On a barge platform's corner a steel housing holds the upper pin of a cylinder between two lugs, and it needs a lid that ties them together. The lugs stand 160 mm either side of the middle, are 50 thick and end 50 below the housing's top. They span between a rear and a front wall and take up to 6.3 MN from the pin, up or down. The side cheeks leave 1,070 between them. Measured from the pin's axis, a sloping roof ends at −150, the front wall's outer face is at +450 and the rear wall's at −400; both walls are 40 thick. A rigging eye with a 200 mm root stands in the lid's middle. Rain must stay out. Four are needed a year.

The lugs act as short, deep beams between the two walls. The pin's 6.3 MN bends them with about 1.3 MN m, and over roughly a metre of depth that puts some 1.2 MN into the lid. A plate of S355, 1,070 × 600 × 50, carries it at 22 MPa.

The plate is laid on the lugs and the front wall and welded to them before the cheeks go on. It is as wide as the gap between the cheeks, so it wouldn't drop in later, and the cheeks would bar the way to the lugs' outer seams. Its top comes flush with the housing's. It runs from the roof's ridge to the front wall's outer face, which leaves one outer seam all round and keeps water out. It is plasma cut as a plain rectangle without holes; the rigging eye is welded on top. The bevels for the seams along the cheeks and the front wall are cut by hand torch and not drawn.

The part in FreeCAD (millimetres):

```python
"""Head top. The plate's middle is at the origin, 150 in front of the pin's axis; X points to the front wall and Z up."""

import FreeCAD as App
import Part
from FreeCAD import Vector

LUG_T = 50
HEAD_W = 1150
CHEEK_T = 40
HEAD_FACE = 450
HEAD_RIDGE = -150
HEAD_INSIDE = HEAD_W - 2 * CHEEK_T


def make_head_top():
    width = HEAD_FACE - HEAD_RIDGE
    return Part.makeBox(width, HEAD_INSIDE, LUG_T, Vector(-width / 2, -HEAD_INSIDE / 2, -LUG_T / 2))


result = make_head_top()
Part.show(result)
```
